One stretch of the deck's guardrail still needs its top rail. Measure along the deck's edge from the joint post's centre. That post's top is fully covered by the neighbouring rail, which is 30 mm square and ends at 15 mm. Yours starts there and carries the line on.

Five more posts follow at 795 mm pitch, the last at 3,975 mm. They are 30 mm square, and their tops are 735 mm above the floor. The rail must cover the last post too. It lies on the post tops; joints may be permanent. People lean on it: 300 N per metre, sideways. It must feel smooth to a hand and be easy to see. Thirty a year, indoors, with corrosive dust.

A rail that continues its neighbour should have the same outline, so this is 30 × 30 × 3 mm square tube in S235. Its rounded corners suit a hand. It runs from 15 to 3,990 mm, which makes one piece of 3,975 mm, without a joint between posts that would need grinding.

At the start it butts against the neighbour's end. At the far end it finishes flush with the last post's outer side, so nothing sticks out at the corner. Left open, that end could scratch a hand with its cut edges, and the dust would get in. So a 3 mm plate, 23.5 mm square with its corners taken off, is welded into it and ground flush, and the outer edge is rounded to 1 mm, all before painting.

The load hardly matters: 300 N/m over a 795 mm bay gives 24 Nm, and with 2,340 mm³ that is 10 MPa. Both cuts are square and there are no holes. It is welded to the neighbour's end, where the seam is ground smooth, and to the five posts, then painted orange with them.

On posts this high the rail is too low. Its top comes 765 mm above a floor that is itself 2,110 mm up, and ISO 14122-3 asks for 1,100 mm, so someone who leans on it can go over. The posts' designer is therefore asked to make all the guardrail's posts 335 mm longer, and the knee rail's designer to set its axis 585 mm above the floor. That leaves 470 mm clear above the knee rail and 470 mm below it, down to the 100 mm kerb, where 500 mm is allowed. This rail isn't to be fitted on the short posts. In the same tube as the rail, the longer posts see 256 Nm at the foot here, or 109 MPa, and 309 Nm at the deck's head end, where they stand 960 mm apart. That is 132 MPa, which S235 bears. The rail itself keeps its size.

The model, in build123d:

```python
"""Far tail handrail. z runs along the deck's edge from the joint post's centre; the origin is on the tube's axis, 15 mm above the post tops."""

import math
from build123d import *

Z = Vector(0, 0, 1)
TUBE_30 = {"type": "box", "w": 30, "h": 30, "wall": 3, "r": 6}
END_PLATE, END_PLATE_T, END_ROUND = {"type": "rect", "w": 26, "h": 26}, 3, 1  # closes the far end; drawn with its weld, which bites 1 mm into the tube's walls
DECK_X = (-1865, 6485)
DECK_Y = (1240, 4180)
GUARD_INSET = 30
GUARD_X, GUARD_Y = (DECK_X[0] + GUARD_INSET, DECK_X[1] - GUARD_INSET), (DECK_Y[0] + GUARD_INSET, DECK_Y[1] - GUARD_INSET)
GUARD_GAP_X, GUARD_NEAR_JOINT, GUARD_FAR_JOINT = (-1115, 1115), 3275, 2480
GUARD_RUNS = {"End": ((GUARD_X[0], GUARD_Y[0]), (GUARD_X[0], GUARD_Y[1]), 3),
              "Corner": ((GUARD_X[0], GUARD_Y[0]), (GUARD_GAP_X[0], GUARD_Y[0]), 1),
              "Far head": ((GUARD_X[0], GUARD_Y[1]), (GUARD_FAR_JOINT, GUARD_Y[1]), 5),
              "Far tail": ((GUARD_FAR_JOINT, GUARD_Y[1]), (GUARD_X[1], GUARD_Y[1]), 5),
              "Near head": ((GUARD_GAP_X[1], GUARD_Y[0]), (GUARD_NEAR_JOINT, GUARD_Y[0]), 3),
              "Near tail": ((GUARD_NEAR_JOINT, GUARD_Y[0]), (GUARD_X[1], GUARD_Y[0]), 4)}
GUARD_STARTS = ("End", "Near head")  # the others begin at the first or last post of a run before


def profile(section):
    w, h, wall = section.get("w"), section.get("h"), section.get("wall")
    with BuildSketch() as sketch:
        if section["type"] == "box":
            RectangleRounded(w, h, section["r"])
            RectangleRounded(w - 2 * wall, h - 2 * wall, section["r"] - wall, mode=Mode.SUBTRACT)
        elif section["type"] == "channel":
            Rectangle(w, h, align=(Align.CENTER, Align.MIN))
            with Locations((0, wall)):
                Rectangle(w - 2 * wall, h, align=(Align.CENTER, Align.MIN), mode=Mode.SUBTRACT)
        elif section["type"] == "angle":
            Polygon((0, 0), (w, 0), (w, wall), (wall, wall), (wall, h), (0, h), align=None)
        elif section["type"] == "rect":
            Rectangle(w, h)
        else:
            Circle(section["d"] / 2)
            if wall:
                Circle(section["d"] / 2 - wall, mode=Mode.SUBTRACT)
    return sketch.sketch


def bar(section, start, end=None):
    """A length of stock along z; one size alone is the length, centred on the origin."""
    start, end = (-start / 2, start / 2) if end is None else (start, end)
    extrude(Pos(0, 0, start) * profile(section), end - start, dir=Z)


def guard_length(run):
    return math.dist(*GUARD_RUNS[run][:2])


def handrail(run):
    bar(TUBE_30, TUBE_30["w"] / 2 * (-1 if run in GUARD_STARTS else 1), guard_length(run) + TUBE_30["w"] / 2)


with BuildPart() as piece:
    handrail("Far tail")
    far_end = guard_length("Far tail") + TUBE_30["w"] / 2
    bar(END_PLATE, far_end - END_PLATE_T, far_end)
    fillet(piece.edges().group_by(Axis.Z)[-1], END_ROUND)

result = piece.part
```
